- A foot for a small painted flower stand in a classical style. Three are used per stand, 9,000 a year.
- Heights are from the table, on the foot's own vertical axis.
- The stand's base board has its underside at 13.5 mm and rests on the foot.
- A 6 mm round wooden leg comes down through the board on the axis. It ends at 5.5 mm, standing on the foot and fixed in it.
- The board's rim is 8 mm from the axis, and the foot must not show beyond it.
- All three feet must match in height, or the stand leans.
- Worst loads: 100 N straight down on one foot, and a 50 N sideways knock.
- Indoors, on a surface that may be wet.
- The maker is a woodworking shop with no money for moulds.

A ball suits the style, and 15 mm across keeps it half a millimetre inside the board's rim. Cutting it off at 13.5 mm gives a flat 9 mm across, and the board rests on the ring of it round the leg.

The leg enters a 6.1 mm hole, 8 mm deep, which leaves 0.1 mm for glue and 5.5 mm of wood underneath. A 6 mm leg with a 1 mm chamfer bears on a 4 mm circle, so 100 N gives 8 MPa, well within what beech takes along the grain. In a knock the hole's wall holds the leg. It is 4.4 mm thick at the ball's widest, but only 1.5 mm at the flat, so that lip should be tested.

Beech rod is turned, drilled and parted off in one chucking. Flat and hole floor are then cut from the same setting, which keeps the feet equal. Tumbling smooths them for paint.

The part in FreeCAD (millimetres):

```python
"""Ball foot."""

import FreeCAD as App
import Part
from FreeCAD import Vector

SOCKET_D = 6.1  # a stock drill that leaves room for glue
BALL_D = 15
FOOT_H = 13.5
BALL_HOLE_DEPTH = 8  # the leg stands on its floor

above_foot = Part.makeBox(
    BALL_D, BALL_D, BALL_D, Vector(-BALL_D / 2, -BALL_D / 2, FOOT_H)
)

ball = Part.makeSphere(BALL_D / 2, Vector(0, 0, BALL_D / 2))
socket = Part.makeCylinder(
    SOCKET_D / 2, BALL_HOLE_DEPTH, Vector(0, 0, FOOT_H - BALL_HOLE_DEPTH)
)
foot = ball.cut(above_foot).cut(socket)

result = foot
Part.show(result)
```
